Cooks hold these tongs with wet, greasy hands, so each steel arm carries a soft grip on its back. Distances run from the pivot toward the food end.

- The back is flat, 0.8 mm thick and at least 17.7 mm wide over its rounded corners. It runs from 13.5 mm behind the pivot to 125 mm ahead.
- Openings: three slots, 18 × 4 mm, centred at 43, 68 and 93 mm; two windows, 14 × 3.5 mm, centred at 5 mm, starting 1.35 mm either side of the centre line.
- Keep the 1.1 mm gap between the windows' tabs clear; a plate slides there.
- A shallow groove, 11 mm long, lies across the back 10 mm behind the pivot.
- Inside, a spring touches the back up to 32 mm and a plastic tang starts at 105 mm. Tools reach in between edges at least 13 mm apart.
- 50 N hand force; no water underneath; dishwasher.
- 600,000 a year, one design for both arms.

Silicone stays grippy when wet and stands the dishwasher. It is compression moulded directly onto the primed steel, so the bond keeps water out and no glue step is needed.

The outside is a domed strip, 124 mm long, 14 mm wide and 3.5 mm high, with round ends. It leaves bare steel along both sides for the mould to shut on, and fills the groove near the tail.

The bond is backed up mechanically: silicone flows through all five openings. Behind the slots it forms one strip 1 mm thick that laps 1.5 mm past them. The strip runs from 32.5 to 103.5 mm, between spring and tang. At 7 mm wide it leaves room for a mould bar between the turned-in edges.

Behind each window is a 1 mm pad lapping 0.8 mm. The pads stop at the tabs, so the plate's gap stays open.

The part in CadQuery (millimetres):

```python
"""Grip.

The pivot is the origin. The food end lies toward -Z, so the brief's distances are negative here; X points out of the arm's back.
"""

import cadquery as cq

sheet = 0.8
tail = 13.5  # the web's end, above the pivot
back = 10.7  # pivot to the outside of the web
web = back - sheet
bead_len, bead_w, bead_h, bead_r, bead_z = 9.0, 1.2, 1.0, 0.4, 10.0  # stiffens the tail, and bears on the lock plate
guide_len, guide_h, guide_r, guide_z = 14.0, 3.5, 0.4, -5.0  # two tabs lanced from the web, between which the lock plate runs
grip_len, grip_h = 124.0, 3.5
grip_w = 14.0
grip_z = tail - grip_len / 2
key_len, key_w, key_pitch, key_z = 18.0, 4.0, 25.0, -68.0  # slots in the web that the grip is moulded through
keys = [key_z + k * key_pitch for k in (-1, 0, 1)]
key_h, key_lap = 1.0, 1.5  # silicone inside the web, and how far it laps over a slot
pad_lap = 0.8  # the same at the guide's openings
plate_t = 0.8
plate_play = 0.15  # each side, in the arms' guides
guide_gap = plate_t + 2 * plate_play
guide_side = guide_gap / 2 + sheet  # outer side of a guide tab

# Domed strip with round ends
straight = grip_len - grip_w
strip = (
    cq.Workplane("XY", origin=(back, 0, grip_z - straight / 2))
    .moveTo(0, -grip_w / 2)
    .ellipseArc(grip_h, grip_w / 2, -90, 90)
    .close()
    .extrude(straight)
)
end = (
    cq.Workplane("XY", origin=(back, 0, grip_z + straight / 2))
    .moveTo(grip_h, 0)
    .ellipseArc(grip_h, grip_w / 2, 0, 90)
    .lineTo(0, 0)
    .close()
    .revolve(180, (0, 0, 0), (1, 0, 0))
)
grip = strip.union(end).union(end.mirror("XY", (0, 0, grip_z)))

# The cross bead at the tail, standing inward from the web's outside
bead = (
    cq.Workplane("ZY", origin=(back, 0, bead_z))
    .slot2D(bead_len + 2 * bead_h, bead_w + 2 * bead_h, 90)
    .extrude(bead_h, taper=45)
    .faces("<X")
    .edges()
    .fillet(bead_r)
)

# Moulded through the web: a strip behind the slots
key_plugs = (
    cq.Workplane("YZ", origin=(web, 0, 0))
    .pushPoints([(0, z) for z in keys])
    .slot2D(key_len, key_w, 90)
    .extrude(sheet)
)
key_strip = (
    cq.Workplane("YZ", origin=(web - key_h, 0, key_z))
    .slot2D(2 * key_pitch + key_len + 2 * key_lap, key_w + 2 * key_lap, 90)
    .extrude(key_h)
    .faces("<X")
    .edges()
    .fillet(key_h / 2)
)

# A pad behind each opening of the guide
guide_plugs = (
    cq.Workplane("XY", origin=(0, 0, guide_z - guide_len / 2))
    .moveTo(web, guide_side)
    .lineTo(back - guide_r, guide_side)
    .tangentArcPoint((back, guide_side - guide_r), relative=False)  # the tab's bend
    .lineTo(back, guide_side + guide_h)
    .lineTo(web, guide_side + guide_h)
    .close()
    .extrude(guide_len)
    .mirror("XZ", union=True)
)
pads = (
    cq.Workplane("YZ", origin=(web - key_h, 0, guide_z))
    .rect(2 * (guide_side + guide_h + pad_lap), guide_len + 2 * pad_lap)
    .extrude(key_h)
    .edges("|X")
    .fillet(pad_lap)
    .cut(cq.Workplane("XY", origin=(web, 0, guide_z)).box(4 * key_h, 2 * guide_side, 2 * guide_len))
)

result = (
    grip.union(bead)
    .union(key_plugs)
    .union(key_strip)
    .union(guide_plugs)
    .union(pads)
)
```
